Rain must not get under the two plastic covers of a mower. They stand end to end on a flat plastic deck.

Datum: the middle of the seam between them, on the deck; x forward.
- Rims are 3 mm thick and stand 1.4 mm above the deck. Outer faces: rear cover x = -438 to 0, front cover x = 1 to 330, both 312 mm to each side.
- The rear corners are bevelled by 14 mm, the front ones by 16 mm.
- The front cover bulges to 316 mm on each side, between x = 177 and 259.
- The deck is flat to 327 mm on each side. It has openings up to 228 mm to each side, x = -394 to -14 and 14 to 314.
- A rubber cable entry, 24 × 72 mm, stands on the datum.
- The covers come off for service. 200 a year.

The gap of 1.4 mm is fixed, so I choose soft closed-cell foam 2 mm thick; with open cells it would soak up rain and let it through. It is squeezed by 0.6 mm, or 30%, which seals without lifting the covers, and it springs back when they come off.

One piece serves both covers: a frame with a bar of 16 mm under the seam, where both rims lie side by side. The bar is cut out for 72 mm round the cable entry, which does the sealing there.

The frame reaches at least 3 mm outside the rims and 8 mm inside their outer faces, so the covers needn't land exactly. Along the sides it is 15 mm wide. That takes in the front cover's bulges with a straight edge.

The windows have corner radii of 20 mm. With sharp corners, the bevelled rims would partly miss the foam.

The gasket is laser-cut from sheet and glued to the deck, so it stays in place during service.

The part in build123d (millimetres):

```python
"""Cover gasket. Lies on the decking under the rims of both covers. The brief's datum, the middle of the seam, is at x = 122 here."""

import math
from build123d import *

GASKET_T = 1.4
GASKET_BITE = 0.6
COVER_Y = 312
COVER_X = (-316, 452)
COVER_SEAM = 122
PEDESTAL = 4


def outline(plane, points):
    """A face through corners (u, v), or (u, v, radius) where the corner is round."""
    corners, edges, runs = [Vector(p[0], p[1]) for p in points], [], []
    for k, corner in enumerate(corners):
        a, b = (corners[k - 1] - corner).normalized(), (corners[(k + 1) % len(corners)] - corner).normalized()
        r, half = points[k][2] if len(points[k]) > 2 else 0, math.radians(a.get_angle(b)) / 2
        runs.append([corner + a * (r / math.tan(half)), corner + (a + b).normalized() * (r / math.sin(half) - r), corner + b * (r / math.tan(half))] if r else [corner])
    for run, following in zip(runs, runs[1:] + runs[:1]):
        edges += [Edge.make_three_point_arc(*run)] if len(run) > 1 else []
        edges += [Edge.make_line(run[-1], following[0])] if (run[-1] - following[0]).length > 1e-6 else []
    return Face(Wire(edges)).moved(Location(plane))


def oblong(xs, ys, radius):
    return [(xs[0], ys[0], radius), (xs[1], ys[0], radius), (xs[1], ys[1], radius), (xs[0], ys[1], radius)]


def prism(plane, points, start, end):
    return Solid.extrude(outline(plane.offset(start), points), plane.z_dir * (end - start))


def slab(xs, ys, zs):
    return Solid.make_box(abs(xs[1] - xs[0]), abs(ys[1] - ys[0]), abs(zs[1] - zs[0]), Plane((min(xs), min(ys), min(zs))))


ENTRY = (24, 72, 80)
ENTRY_NOTCH = ((COVER_SEAM - 20, COVER_SEAM + 20), (-ENTRY[1] / 2, ENTRY[1] / 2), (0, ENTRY[2]))

(x0, x1), out, inside, t = COVER_X, 3, 8, GASKET_T + GASKET_BITE
half = COVER_Y + PEDESTAL + out
with BuildPart() as gasket:
    add(prism(Plane.XY, oblong((x0 - out, x1 + out), (-half, half), 20), 0, t))
    add([prism(Plane.XY, oblong(xs, (inside - COVER_Y, COVER_Y - inside), 20), 0, t) for xs in ((x0 + inside, COVER_SEAM - inside), (COVER_SEAM + inside, x1 - inside))], mode=Mode.SUBTRACT)
    add(slab(*ENTRY_NOTCH), mode=Mode.SUBTRACT)

result = gasket.part
```
